- Fills the gap between a motor's 6.35 mm shaft and the 9 mm bore of a gearbox's input hub.
- Datum: the hub's open end. The bore is held to H8 and is 23 mm deep, and its wall is slotted into four jaws, 12 mm outside. A clamp squeezes them from 2.1 to 13.1 mm inside the datum.
- The motor's face lies 3.5 mm outside the datum; its shaft is 21 mm long, and its pilot stands 1.6 mm proud of the face, toward the hub.
- Up to 6.1 N m passes through by friction, so little of the squeeze may be lost in the bush.
- With the clamp open, the shaft must slide in by hand and the bush must stay in the hub when the motor is pulled.
- Dry, indoors, 1,200 rpm.
- One for each gearbox: 2,000 a year.

A closed sleeve would resist the clamp, so I slit it along its whole length, 1 mm wide. It then closes onto the shaft with little force.

The slit also keeps it in place. Bore and outside are both made 0.05 mm over size, 6.40 and 9.05 mm. General tolerances would swallow that, so the bore is held to H7 and the outside to js7, both gauged before slitting. Pushed into the hub, the bush closes to fit the shaft and holds itself there by its own spring when the motor comes out. Over these fits the bore closes to between 6.342 and 6.395 mm. The tightest would pinch a full-size shaft, so a 6.35 mm plug gauge must slide in by hand once the bush is in its hub.

It is 18 mm long, 17 of them inside the hub, so it reaches past the clamped zone. The last millimetre is an 11.5 mm collar that stops it at the hub's end and leaves 2.5 mm to the motor's face and 0.9 mm to its pilot. A 0.5 mm chamfer leads the shaft in.

The load is mostly squeeze, so free-cutting steel is enough. Bore and outside are cut in one chucking, which keeps the wall even, and the slit comes last.

The model, in build123d:

```python
"""Reducing bush. z points toward the motor, from the bush's inner end; the hub's open end lies at z = 17."""

from build123d import *

LEAD = 0.5  # lead-in of the bore, for the motor's shaft
SMALL_LEAD = 0.3
SLIT = 1  # slitting saw
HUB_BORE = 9
MOTOR_SHAFT_D, BUSH_L, BUSH_COLLAR_D, BUSH_COLLAR_L = 6.35, 18, 11.5, 1
BUSH_SPRING = 0.05  # the slit bush is so much over size, inside and out: it closes to size in the hub, and stays there


def half_section(*corners):
    """The sketch of a turned piece, from corners given as (diameter, z)."""
    with BuildSketch(Plane.XZ) as section:
        with BuildLine():
            Polyline([(d / 2, z) for d, z in corners], close=True)
        make_face()
    return section.sketch


def rims(piece, *places):
    """The circular edges at each (diameter, z)."""
    circles = piece.edges().filter_by(GeomType.CIRCLE)
    return [e for e in circles for d, z in places if abs(2 * e.radius - d) < 1e-4 and (e.arc_center - Vector(0, 0, z)).length < 1e-4]


d, bore, collar = HUB_BORE + BUSH_SPRING, MOTOR_SHAFT_D + BUSH_SPRING, BUSH_L - BUSH_COLLAR_L
with BuildPart() as bush:
    revolve(half_section((bore, 0), (d, 0), (d, collar), (BUSH_COLLAR_D, collar), (BUSH_COLLAR_D, BUSH_L), (bore, BUSH_L)), Axis.Z)
    chamfer(rims(bush, (d, 0), (bore, 0)), SMALL_LEAD)
    chamfer(rims(bush, (bore, BUSH_L)), LEAD)
    Box(SLIT, BUSH_COLLAR_D, BUSH_L, align=(Align.CENTER, Align.MAX, Align.MIN), mode=Mode.SUBTRACT)

result = bush.part
```
